- Closes the mouth of one stator slot and keeps the slot's two coil sides, which belong to different phases, apart.
- Measured from the shaft axis, along the slot's centreline.
- The slot is lined with film. Inside the film it runs from 30.45 to 42.75 and is 7.5 wide at the narrow end.
- The film's two lips lie under the tooth tips and leave an opening of 3.2.
- The coil sides start at 31.5; about 2.1 is free between them.
- Liner length: 42.
- Pushed in lengthwise after winding, then varnished.
- 220 V drive, 130 °C, flame-retardant.
- 240,000 a year.

Both tasks fit one T-shaped strip: the foot closes the mouth, the stem parts the phases. A flat wedge would need a separate slip of paper between the coils, twelve times a motor.

- **Foot:** 6.6 mm wide, so it slides in the 7.5 mm slot and laps each lip of the liner by 1.7 mm. At 1 mm thick it just fits between the lips and the coils.
- **Stem:** 11 mm high. With the foot it spans 12 of the 12.3 mm of depth, so it parts the coils almost to the slot's floor. It is 1.3 mm thick at the root and enters the 2.1 mm lane with play.
- **Length:** 42 mm, the same as the liner. Rounded ends help it in.
- **Material:** PBT-GF30 V0 is stiff enough to push in from one end. It is injection moulded, with half a degree of draft a side on the stem.

The part in CadQuery (millimetres):

```python
"""Slot wedge. Its foot laps both lips of the liner, and its barrier parts the slot's two phases.
z = 0 is the foot's face on the lips, 30.45 from the shaft axis; z points to the slot's floor and x lies along the shaft."""

import math
import cadquery as cq

DRAFT, CORE_DRAFT = 1, 2.5  # degrees; the stem has half of DRAFT, and CORE_DRAFT only sets its ends in a little from the foot's
SHEET, SHEETS = 0.5, 72
STACK_L = SHEET * SHEETS
WEDGE_W, WEDGE_T, BARRIER_T, BARRIER_H = 6.6, 1, 1.3, 11
INSULATOR_T = 3


def lean(height, degrees=CORE_DRAFT):
    return abs(height) * math.tan(math.radians(degrees))


LINER_L = STACK_L + 2 * INSULATOR_T

foot = (
    cq.Workplane("XY")
    .placeSketch(cq.Sketch().rect(LINER_L, WEDGE_W).vertices().fillet(1))
    .extrude(WEDGE_T, taper=DRAFT)
)
barrier = (
    cq.Workplane("XY")
    .workplane(offset=WEDGE_T)
    .slot2D(LINER_L - 2 * lean(WEDGE_T), BARRIER_T)
    .extrude(BARRIER_H, taper=DRAFT / 2)
)

result = foot.union(barrier)
```
